In a sputtering supply this coil smooths the output and slows the current when the plasma arcs.

- Current 5 A DC; inductance at least 7 mH.
- Its bobbin's tube is 32.7 × 60.2 mm outside with 2.6 mm corner radii, and 88.5 mm long between the cheeks.
- The ferrite core has a middle leg of 27.5 × 55 mm with a 3 mm gap, and must stay below 0.3 T at 5 A.
- The core's outer legs stand 20.2 mm from the tube and are earthed. The coil reaches 2.2 kV, so keep at least 10 mm of air between them.
- Losses under 10 W; a fan moves air past it.
- Production: 300 coils a year.

The gap fixes the range of turns. Reaching 7 mH takes 106, and 0.3 T is reached at 143. I choose 110: µ0 × 110² × 0.00151 / 0.003 = 7.7 mH, and 0.23 T at 5 A.

Enamelled copper wire of 1.6 mm has 2.0 mm² of section, so it runs at 2.5 A/mm². About 23 m of it has 0.19 ohm and loses 5 W.

The coil is 76.5 mm long, which holds 45 turns a layer, so 110 turns take three layers. It stops 6 mm short of each cheek to lengthen the path from the end turns to the core. The build is 7.5 mm, with room for insulation between layers, and leaves 20.2 − 7.5 = 12.7 mm of air to the outer legs. The corners follow the tube's radius, so the wire lies tight. It is wound straight onto the bobbin and varnished to hold the turns still.

CAD program (build123d, mm):

```python
"""Output choke winding."""

from build123d import *

CORE_DEPTH = 55
FERRITE_LEG = 27.5
FERRITE_WINDOW = (22.8, 47)
STEEL_WINDOW = (20, 60)
BOBBIN_T = 2
BOBBIN_PLAY, END_PLAY = 0.6, 1.5  # sintered cores scatter by 2%
CHOKE_T = 7.5
CHOKE_MARGIN = 6
FORMER = BOBBIN_PLAY + BOBBIN_T
FERRITE_COIL_L, STEEL_COIL_L = (window - END_PLAY - 2 * BOBBIN_T for window in (2 * FERRITE_WINDOW[1], STEEL_WINDOW[1]))


def round_leg(leg, build):
    """The outline that lies this far outside a core's middle leg."""
    with BuildSketch() as outline:
        RectangleRounded(leg + 2 * build, CORE_DEPTH + 2 * build, build)
    return outline.sketch


leg = FERRITE_LEG
under = 0
t = CHOKE_T
length = FERRITE_COIL_L - 2 * CHOKE_MARGIN

with BuildPart() as coil:
    with BuildSketch():
        add(round_leg(leg, FORMER + under + t))
        add(round_leg(leg, FORMER + under), mode=Mode.SUBTRACT)
    extrude(amount=length / 2, both=True)

result = coil.part
```
